- Ends a drone's rotor arm and carries the plate on which the lift motor stands.
- Datum: the arm tube's end and axis; distances run outward.
- Tube: carbon, 25 mm outside and 23 inside, with a 3.1 mm hole in each side at −14. The stem must not turn in it.
- Motor plate: 4 mm thick, 36 wide, its underside level with the tube's axis and its inner edge at 6.2. Four M3 x 10 screws enter from above, at 10 and 18 out and 9.5 to either side.
- Three cables, two of 3.4 mm and one of 2 mm, run out of the tube to a controller under the plate. A rubber seal round them, 17 mm across and 6 long, lies between −8 and −2.
- Thrust: 59 N up, 54 mm out. Vibration, rain.
- 800 a year.

A round plug with one flat does the job, so the stem is turned from 6061-T6 and the flat milled afterwards.

The shank is 22.8 mm across and 25 mm long. That leaves a 0.1 mm glue line all round, and two M3 screws through the tube's holes fix the angle and back the glue up. The head matches the tube's 25 mm and stops against its end.

The upper half of the head is cut away over the last 16 mm, down to the axis, which gives the plate its seat. Thrust tries to lift the plate about its inner edge: 59 N x 48 mm puts about 110 N on each outer screw, little for an M3 in aluminium. At 9.5 mm from the axis there are 8 mm of metal under the seat, enough for the 6 mm that each screw reaches in.

A 13 mm bore lets the cables through between the screws. Behind it a 17 mm bore takes the seal, and its step keeps the seal from creeping outward. The seal is only as wide as its bore, so it is glued in, which keeps the rain out and the seal from creeping inward. The stem is anodised, because it is bonded to carbon.

The model, in OpenSCAD:

```openscad
// Motor stem. Carries the motor's plate on a flat; two cross screws clock it in the tube and back up the glue.
// z runs outward along the tube's axis from its end, and y points up.

$fn = 96;
eps = 0.01;

ARM_D = 25;
ARM_BORE = 23;
PLAY = 0.2;  // between the tube's bore and the shank, on the diameter
LEAD = 0.5;  // lead-in chamfers
STEM_SEAT = 25;
STEM_HEAD = 22;
STEM_FLAT = 16;
STEM_BORE = 13;
STEM_CROSS_Z = -14;
GLAND_D = 17;
GLAND_Z = [-8, -2];
STEM_HOLES = [for (x = [-9.5, 9.5], z = [10, 18]) [x, z]];

// A box from its three ranges.
module block(x, y, z) {
    translate([x[0], y[0], z[0]])
        cube([x[1] - x[0], y[1] - y[0], z[1] - z[0]]);
}

// A hole along the z axis, to each side of the origin.
module drill(d, depth = 6) {
    cylinder(d = d, h = 2 * depth, center = true);
}

// A turned piece, from diameters and heights along its outside and back through its bore.
module turned(outside, bore) {
    rotate_extrude()
        polygon([for (p = concat(outside, bore)) [p[0] / 2, p[1]]]);
}

TUBE_SEAT = ARM_BORE - PLAY;
STEM_OUTSIDE = [
    [TUBE_SEAT - 2 * LEAD, -STEM_SEAT],
    [TUBE_SEAT, LEAD - STEM_SEAT],
    [TUBE_SEAT, 0],
    [ARM_D, 0],
    [ARM_D, STEM_HEAD]
];
STEM_INSIDE = [
    [STEM_BORE, STEM_HEAD],
    [STEM_BORE, GLAND_Z[1]],
    [GLAND_D, GLAND_Z[1]],
    [GLAND_D, LEAD - STEM_SEAT],
    [GLAND_D + 2 * LEAD, -STEM_SEAT]
];

difference() {
    turned(STEM_OUTSIDE, STEM_INSIDE);

    block([-ARM_D, ARM_D], [0, ARM_D], [STEM_HEAD - STEM_FLAT, STEM_HEAD + eps]);

    for (p = STEM_HOLES)
        translate([p[0], 0, p[1]])
            rotate([-90, 0, 0])
                drill(3, ARM_D);  // M3

    for (side = [-1, 1])
        translate([0, 0, STEM_CROSS_Z])
            rotate([0, side * 90, 0])
                translate([0, 0, ARM_D / 2])
                    drill(3);  // M3
}
```
